We need the upright shell of the loading pedestal, 25 a year. It encloses cables and valves and carries no cutting load. Measure x outward from the table's axis, y across and z up from the floor.

- A top plate, 275 mm wide from x 216 to 414, lies on it at z 574. It is screwed to the table's housing, which stands on levelling feet.
- A console joins at the front. Its two side sheets start at x 398 and measure 269 mm over their outer faces.
- Cables arrive from the table's column at x 149, within 25 mm of the middle, from z 75 to about 370. An air tube to the table's clamp passes the back at about y 80, z 455. Fitters must reach them by hand from the back.
- A socket plate, 150 x 440 mm, covers an opening in the wall at negative y, centred at x 328, z 270. Its six M5 fixings lie at x 261 and 395, z 60, 270 and 480. Its valves reach 45 mm inward.
- Two M5 earth points go in the same wall at z 525: one outside at x 250, and one inside at x 288.

Oil mist and hands reach the outside.

The shell needs three walls and an open front, so I bend it as a U from one 3 mm sheet of DC01, with 4 mm inside radii. At 275 mm outside, the walls stand 269 mm apart, and the console's side sheets slip in. They overlap by 14 mm, which gives a lap to weld.

The shell hangs from the table's housing by its top plate, and its lower edge ends at z 10, like that of the table's column. If it reached the floor at z 0, a high spot there would prop the housing through it. The console is welded to the shell and would do the same, so I ask its designer to raise the lower edges of its side sheets and front from z 0 to z 10, and that of its lower panel from z 4 to z 14. Thin packers hold the pedestal up until the screws draw its top plate against the housing, and then come out.

The back has a window 220 mm wide from z 30 to 550. It takes all the cables and a fitter's arms, and leaves 27.5 mm of wall at each side. From behind, the arms get in only until the shell is pushed into place, as the column then stands 67 mm from it. After that the fitter takes off the socket plate and reaches through its opening and the window.

The socket opening is 118 x 400 mm. The plate therefore laps it by 16 mm at the sides and 20 mm at the ends, where the six 5 mm holes for press-in studs lie. Two more such holes take the earth studs. The laser cuts everything flat before bending. Outer edges are broken by 0.3 mm for the hands, and the shell is powder-coated after welding, with the earth points masked.

The model, in CadQuery:

```python
"""Pedestal body."""

import cadquery as cq

EDGE_BREAK = 0.3
PEDESTAL_X, PEDESTAL_W, PEDESTAL_H, PEDESTAL_T, PEDESTAL_R = (216, 412), 275, 574, 3, 4
PEDESTAL_FOOT = 10  # it hangs clear of the floor, which must not prop the table's housing
PEDESTAL_WINDOW = (220, 30, 550)  # in its back: width, from z, to z
SOCKET_PLATE, SOCKET_PLATE_AT = (150, 440), (328, -PEDESTAL_W / 2, 270)  # on the far side
SOCKET_PLATE_STUDS = [(x, z) for x in (-67, 67) for z in (-210, 0, 210)]
PEDESTAL_EARTH = (288, 525)  # x, z
EARTH_TERMINAL = (250, 525)

(back, front), half = PEDESTAL_X, PEDESTAL_W / 2
height = PEDESTAL_H - PEDESTAL_FOOT

# The bent sheet, open to the front
inside = (
    cq.Workplane("XY", origin=(back + PEDESTAL_T, -half + PEDESTAL_T, PEDESTAL_FOOT))
    .box(front - back - PEDESTAL_T, PEDESTAL_W - 2 * PEDESTAL_T, height, centered=False)
    .edges("|Z and <X")
    .fillet(PEDESTAL_R)
)
body = (
    cq.Workplane("XY", origin=(back, -half, PEDESTAL_FOOT))
    .box(front - back, PEDESTAL_W, height, centered=False)
    .edges("|Z and <X")
    .fillet(PEDESTAL_R + PEDESTAL_T)
    .cut(inside)
)

# The windows in its back and behind the socket plate
width, low, high = PEDESTAL_WINDOW
back_window = (
    cq.Workplane("YZ", origin=(back, 0, (low + high) / 2))
    .rect(width, high - low)
    .extrude(PEDESTAL_T)
    .edges("|X")
    .fillet(15)
)
socket_window = (
    cq.Workplane("XZ", origin=SOCKET_PLATE_AT)
    .rect(SOCKET_PLATE[0] - 2 * 16, SOCKET_PLATE[1] - 2 * 20)
    .extrude(-PEDESTAL_T)
    .edges("|Y")
    .fillet(8)
)
body = body.cut(back_window).cut(socket_window)


def is_sharp(edge):
    """An edge of the sheet's outline or windows, not one across its thickness or along a bend."""
    along_bend = edge.Length() > height - 1 and edge.Center().x < front - 1
    return edge.Length() > PEDESTAL_T + 0.001 and not along_bend


body = body.edges().filter(is_sharp).chamfer(EDGE_BREAK)

# Holes for the socket plate's studs and the earth terminals
plate_x, _, plate_z = SOCKET_PLATE_AT
earths = [(x - plate_x, z - plate_z) for x, z in (PEDESTAL_EARTH, EARTH_TERMINAL)]
holes = (
    cq.Workplane("XZ", origin=SOCKET_PLATE_AT)
    .pushPoints(SOCKET_PLATE_STUDS + earths)
    .circle(5 / 2)
    .extrude(-PEDESTAL_T)
)

result = body.cut(holes)
```
